This is the air-filled half of a soft finger that curls at least 90 degrees at 38 kPa with no load, and about 65 degrees with the 30 g that it carries at its tip. A relief valve limits the air to 40 kPa. The datum is the seam, with x from the root's centre to the end face at x = 68.

- Below: a soft sole that bends but cannot stretch, bonded over the whole seam.
- Root: two ties, 1.8 mm wide, cross it 5.3 mm either side of the axis. Each is splayed 12 degrees, so that they stand wider apart toward the tip and clear the neck between them. Their loops are 6.6 mm wide, centred on x = 0, with the crown 6.8 mm above the seam.
- Air: a 3 mm tube comes from above at x = 0.5. Its seal, 6.6 mm across, needs a flat seat 7.5 mm above the seam.
- Tip: a barbed blade, 2 mm wide plus 0.7 mm each side, enters 3 mm and reaches 1.6 mm above the seam.

Room: 30 mm wide, 18 mm above the seam. Make 60 a year.

To curl, the top must lengthen while the sole does not. Four lobes at 16 mm pitch do this: their thin flanks swell along the finger, and the valleys between them open. Each is 26 mm wide and 15 mm high. I mould it in 15 Shore A silicone, with a core plate that forms the chambers from the open seam side.

Walls are 2 mm, and widen to a 3 mm rim for the last millimetre above the seam, for the bond. A 2 mm web across each chamber but the last ties its crown down, so that it grows lengthwise and does not balloon.

A channel 3.5 mm wide links the chambers and runs back to the tube. It passes 2.7 mm inside the ties, so they cannot pinch it shut. The root is moulded with a waist for them, and bulges outside it, so they do not slip off. An 8 mm boss carries the seal.

Beyond x = 62 the tip is solid, which leaves 3 mm between air and blade.

The part in CadQuery (millimetres):

```python
"""Finger body. Moulded in 15 Shore A silicone. Its lobes swell, but the sole under them cannot stretch, so the finger curls toward its sole."""

from math import cos, radians, sin, sqrt, tan
import cadquery as cq

LOBES, LOBE_PITCH, FIRST_LOBE = 4, 16, 15
LOBE_R, CREST_R, VALLEY_R, FLANK = 13, 5, 2.9, 12  # half width, the radii of its outline, and the flanks' lean
SKIRT = 2  # upright wall under the round back
ROOT_NECK = 4.75  # half width of the neck between the ties
ROOT_WAIST, ROOT_END_R, ROOT_END_Y, ROOT_SKIRT = 3.3, 4, 8.5, 3.5  # the root lobe is moulded with the waist that its ties press into it
INLET_X, INLET_BOSS_D = 0.5, 8
WALL, SEAM, SEAM_H, CHANNEL_W = 2, 3, 1, 3.5  # chamber wall, its bonded rim, and the channel between chambers
WEB_T = 2  # a web across each lobe ties its crown to the sole, so that it swells lengthwise and does not balloon
SOLE_T = 5.5
TUBE_D = 3  # 3 x 1.5 silicone tube
STUD_Z = 3.8
SHANK_W, SHANK_H, STUD_DEPTH, STUD_BARB, STUD_BARB_L = 2, 4.6, 3, 0.7, 1.2  # a barbed blade, which reaches from the sole into the body
TIP_X = FIRST_LOBE + (LOBES - 1) * LOBE_PITCH + CREST_R
ROOT_TOP = ROOT_SKIRT + ROOT_END_R


def valley_of(pitch, crest, crest_r, valley_r, lean):
    """How high the valleys of a scalloped edge lie."""
    radii, a = crest_r + valley_r, radians(lean)
    return crest - radii * (1 - sin(a)) - (pitch / 2 - radii * cos(a)) / tan(a)


def scallops(first, count, pitch, crest, crest_r, valley_r, lean, neck):
    """The outline between the x axis and a row of round crests. It starts at x = 0, neck high, and ends square behind the last crest."""
    a = radians(lean)
    shoulder = crest - crest_r * (1 - sin(a))
    valley = valley_of(pitch, crest, crest_r, valley_r, lean)
    tip = first + (count - 1) * pitch + crest_r
    outline = cq.Workplane("XY").moveTo(0, neck)
    for k in range(count):
        x, low = first + k * pitch, valley if k else neck
        foot_y = low + valley_r * (1 - sin(a))
        foot = (x - crest_r * cos(a) - (shoulder - foot_y) * tan(a), foot_y)
        bottom = (foot[0] - valley_r * cos(a), low)
        if k:
            outline = outline.lineTo(2 * bottom[0] - foot[0], foot_y).threePointArc(bottom, foot)
        else:
            outline = outline.lineTo(*bottom).tangentArcPoint(foot, relative=False)
        end = (tip, crest - crest_r) if k == count - 1 else (x + crest_r * cos(a), shoulder)
        outline = outline.lineTo(x - crest_r * cos(a), shoulder).threePointArc((x, crest), end)
    return outline.lineTo(tip, 0).lineTo(0, 0).close()


LOBE_XS = [FIRST_LOBE + k * LOBE_PITCH for k in range(LOBES)]


def lobes_half():
    return scallops(FIRST_LOBE, LOBES, LOBE_PITCH, LOBE_R, CREST_R, VALLEY_R, FLANK, ROOT_NECK)


def round_backed(half, skirt):
    """Half a plan, mirrored across the x axis, raised by the skirt and vaulted about that axis."""
    wall = cq.Workplane("XY").add(half).toPending().extrude(skirt)
    vault = cq.Workplane("XY").add(half).toPending().revolve(180, (0, 0, 0), (1, 0, 0))
    return wall.union(wall.mirror("XZ")).union(vault.translate((0, 0, skirt)))


def root_lobe():
    """The root lobe, raised by its skirt and vaulted about the y axis."""
    waist_y = ROOT_END_Y - sqrt(ROOT_END_R**2 - ROOT_WAIST**2)
    end_y = ROOT_END_Y + ROOT_END_R
    wall = (
        cq.Workplane("XY")
        .moveTo(ROOT_WAIST, waist_y)
        .threePointArc((0, end_y), (-ROOT_WAIST, waist_y))
        .lineTo(-ROOT_WAIST, -waist_y)
        .threePointArc((0, -end_y), (ROOT_WAIST, -waist_y))
        .close()
        .extrude(ROOT_SKIRT)
    )
    vault = (
        cq.Workplane("XY", origin=(0, 0, ROOT_SKIRT))
        .moveTo(0, -end_y)
        .threePointArc((ROOT_END_R, -ROOT_END_Y), (ROOT_WAIST, -waist_y))
        .lineTo(ROOT_WAIST, waist_y)
        .threePointArc((ROOT_END_R, ROOT_END_Y), (0, end_y))
        .close()
        .revolve(180, (0, 0, 0), (0, -1, 0))
    )
    return wall.union(vault)


def finger_form():
    """The finger's outside, before it is hollowed."""
    boss = cq.Workplane("XY").circle(INLET_BOSS_D / 2).extrude(ROOT_TOP)
    return round_backed(lobes_half(), SKIRT).union(root_lobe()).union(boss)


def chamber():
    """One lobe's chamber, centred on x = 0, with its bonded rim and its web"""
    half_l, end_r = LOBE_R - WALL, CREST_R - WALL
    half = (
        cq.Workplane("XY")
        .moveTo(-end_r, 0)
        .lineTo(-end_r, half_l - end_r)
        .threePointArc((0, half_l), (end_r, half_l - end_r))
        .lineTo(end_r, 0)
        .close()
    )
    rim = (
        cq.Workplane("XY")
        .rect(2 * CREST_R, 2 * LOBE_R)
        .slot2D(2 * (LOBE_R - SEAM), 2 * (CREST_R - SEAM), 90)
        .extrude(SEAM_H)
    )
    web = cq.Workplane("XY").box(WEB_T, 2 * LOBE_R, SKIRT + LOBE_R, centered=(True, True, False))
    return round_backed(half, SKIRT).cut(rim).cut(web)


def finger_air():
    """Four chambers with their webs, the channel that links them, and the inlet. The tip is solid beyond the last web"""
    channel = (
        cq.Workplane("XY")
        .moveTo(INLET_X, 0)
        .rect(LOBE_XS[-1] - INLET_X, CHANNEL_W / 2, centered=False)
    )
    air = round_backed(channel, SKIRT)
    lobe_air = chamber()
    for x in LOBE_XS:
        air = air.union(lobe_air.translate((x, 0, 0)))
    air = air.union(cq.Workplane("XY").center(INLET_X, 0).circle(TUBE_D / 2).extrude(ROOT_TOP))
    tip = cq.Workplane("XY", origin=(LOBE_XS[-1] - WEB_T / 2, 0, 0)).box(
        2 * CREST_R, 4 * LOBE_R, 4 * LOBE_R, centered=(False, True, True)
    )
    return air.cut(tip)


def stud_shank():
    """The stud's barbed blade, where it enters the body at the finger's end"""
    half, barb_x = SHANK_W / 2, STUD_BARB_L - STUD_DEPTH
    side = [
        (0, half),
        (barb_x, half),
        (barb_x, half + STUD_BARB),
        (barb_x - 0.5, half + STUD_BARB),
        (-STUD_DEPTH, half),
    ]
    return (
        cq.Workplane("XY", origin=(TIP_X, 0, STUD_Z - SOLE_T - (SHANK_W / 2 + 0.3)))
        .polyline(side + [(x, -y) for x, y in reversed(side)])
        .close()
        .extrude(SHANK_H)
    )


result = finger_form().cut(finger_air()).cut(stud_shank())
```
